- Closes the underside of a table lamp's base and keeps a loose plastic cord guide up in its channel.
- Datum: the flat underside of the ballast weight, on the lamp's axis.
- The weight is 125 mm square with its corners cut back to ±53 mm. It has two M4 threaded holes, at x = ±56.5 mm.
- The cord guide lies on the centre line toward the back, from 17 to 72 mm from the axis, with its underside on the datum.
- The base's skirt ends level with the datum and is 136.6 mm square outside; this part must not show past it.
- Four feet stand in the corners. Their inner faces come to 54 mm from both centre lines.
- The table is 7.5 mm below the datum; screw heads 3.1 mm high must fit as well.
- It carries only the guide and a tug on the cord.
- 3,000 a year, dry rooms.

The job needs a flat cover and nothing more, so I make it from 1.5 mm mild steel sheet, laser-cut and painted black. At 3,000 a year the laser saves a blanking die, and with no bends there is nothing else to tool.

The outline is a 131 mm square with its corners cut back to ±53 mm. That covers the weight and most of the gap around it, stays 2.8 mm inside the skirt's outer face, and clears the feet by at least 1 mm. The outline's corners are rounded to 3 mm, so none is sharp to the hand.

Two 4.5 mm holes take the M4 screws with 0.5 mm of play, enough for holes drilled in a casting. With plate and screw heads together 4.6 mm deep, 2.9 mm remains above the table. The plate runs 65.5 mm toward the back, so it supports the cord guide along nearly its whole length.

CAD program (CadQuery, mm):

```python
"""Bottom plate. Its underside is at z = 0; its top, at z = 1.5, lies against the datum, the weight's underside."""

import cadquery as cq

NOTCH_AT = 53
PLATE_W, PLATE_T, PLATE_SCREW_AT = 131, 1.5, 56.5
M4_CLEAR = 4.5


def notched_square(w, t):
    """A square whose corners clear the feet."""
    return (
        cq.Workplane("XY")
        .rect(w, 2 * NOTCH_AT)
        .extrude(t)
        .union(cq.Workplane("XY").rect(2 * NOTCH_AT, w).extrude(t))
        .edges("|Z")
        .fillet(3)
    )


plate = (
    notched_square(PLATE_W, PLATE_T)
    .faces(">Z")
    .workplane(origin=(0, 0, 0))
    .pushPoints([(-PLATE_SCREW_AT, 0), (PLATE_SCREW_AT, 0)])
    .hole(M4_CLEAR)
)

result = plate
```
